Toothed drive for a robot's door, fixed on top of the arm from which the door hangs. Datum: the arm's top face and the door's axis, angles in the arm's plane.

- The driving pinion is brass: 24 teeth, module 1.5, 20°. Its axis is 126 mm from the door's, its teeth reach from 1 mm below to 9 mm above the datum.
- As the door turns through 84°, the point of mesh moves from −90° to −6° on the arm.
- The arm has M4 threads at radius 86 mm, at −76°, −48° and −20°.
- A magnet, 6 × 3 mm, must ride at radius 69 mm, −48°. The switches that sense it hang 7 mm above the datum, and a fixed plate 12 mm above.
- Door torque: up to 2.7 N m.
- Quiet, and no grease above food.
- 3,000 a year.

The pinion's pitch radius is 18 mm, so this one's is 126 − 18 = 108 mm, or 144 teeth to a full circle. Only 84° is used. I mould 41 teeth, centred from −97.5° to 2.5°, which leaves three spare at one end and four at the other.

Acetal runs dry and quietly on brass. The tooth load is 2.7/0.108 = 25 N. On a face 8 mm wide that bends a tooth with about 5 MPa, which acetal bears easily. Moulding makes the teeth with the part, where cutting them would be a second operation on each. They are thinned by 0.15 mm for play.

A full 8 mm plate would sink and warp, so the web is 3 mm and only the rim behind the teeth is full height. Three 4.5 mm holes match the arm. The magnet lies in a pocket open below, which the arm closes; no glue is needed. Its boss ends 5 mm up, 2 mm under the switches.

The model, in CadQuery:

```python
"""Door sector."""

import math
import cadquery as cq

DRAFT = 1
DOOR_TRAVEL = 84
MODULE = 1.5
SECTOR_TEETH = 144
FACE_W = 8
BACKLASH = 0.15
SECTOR_MIDDLE, SECTOR_INNER, SECTOR_SCREW_R, SENSOR_R = -90 + DOOR_TRAVEL / 2, 58, 86, 69
CLEAR_M4 = 4.5
Z = cq.Vector(0, 0, 1)


def polar(r, degrees):
    return r * math.cos(math.radians(degrees)), r * math.sin(math.radians(degrees))


def peg(at, way, d, length, draft):
    """A round peg that starts with diameter d and widens by its draft."""
    return cq.Solid.makeCone(d / 2, d / 2 + length * math.tan(math.radians(draft)), length, cq.Vector(*at), way)


PITCH_R = MODULE * SECTOR_TEETH / 2
BASE_R, ROOT_R, TIP_R = PITCH_R * math.cos(math.radians(20)), PITCH_R - 1.25 * MODULE, PITCH_R + MODULE


def half(r):
    """Half the angle that an involute tooth, 20 degrees, takes up at the radius r."""
    involute = lambda a: math.tan(a) - a
    return math.degrees((math.pi * MODULE - 2 * BACKLASH) / (4 * PITCH_R) + involute(math.radians(20)) - involute(math.acos(BASE_R / r)))


SECTOR_SCREWS = [polar(SECTOR_SCREW_R, SECTOR_MIDDLE + a) for a in (-28, 0, 28)]
SECTOR_WEB, SECTOR_RIM_R, SECTOR_COUNT, SECTOR_MAGNET = 3, 103, 41, polar(SENSOR_R, SECTOR_MIDDLE)


def magnet_pocket():
    """Open below: the door arm shuts the magnet in."""
    return peg((*SECTOR_MAGNET, 3.2), -Z, 6.15, 3.2, DRAFT)


first = -90 - 3 * 360 / SECTOR_TEETH
start = first - half(ROOT_R)
end = start + 360 * SECTOR_COUNT / SECTOR_TEETH

outline = cq.Workplane("XY").moveTo(*polar(ROOT_R, start))
for k in range(SECTOR_COUNT):
    angle = first + 360 * k / SECTOR_TEETH
    outline = (
        outline
        .threePointArc(polar(PITCH_R, angle - half(PITCH_R)), polar(TIP_R, angle - half(TIP_R)))
        .lineTo(*polar(TIP_R, angle + half(TIP_R)))
        .threePointArc(polar(PITCH_R, angle + half(PITCH_R)), polar(ROOT_R, angle + half(ROOT_R)))
        .lineTo(*polar(ROOT_R, angle + 360 / SECTOR_TEETH - half(ROOT_R)))
    )

sector = (
    outline
    .lineTo(*polar(SECTOR_INNER, end))
    .threePointArc(polar(SECTOR_INNER, SECTOR_MIDDLE), polar(SECTOR_INNER, start))
    .close()
    .extrude(FACE_W)
    .cut(cq.Workplane(obj=peg((0, 0, SECTOR_WEB), Z, 2 * SECTOR_RIM_R, FACE_W, DRAFT)))
    .union(cq.Workplane(obj=peg((*SECTOR_MAGNET, 5), -Z, 10, 2.5, DRAFT)))
    .cut(cq.Workplane(obj=magnet_pocket()))
    .cut(cq.Workplane("XY").pushPoints(SECTOR_SCREWS).circle(CLEAR_M4 / 2).extrude(FACE_W))
)

result = sector
```
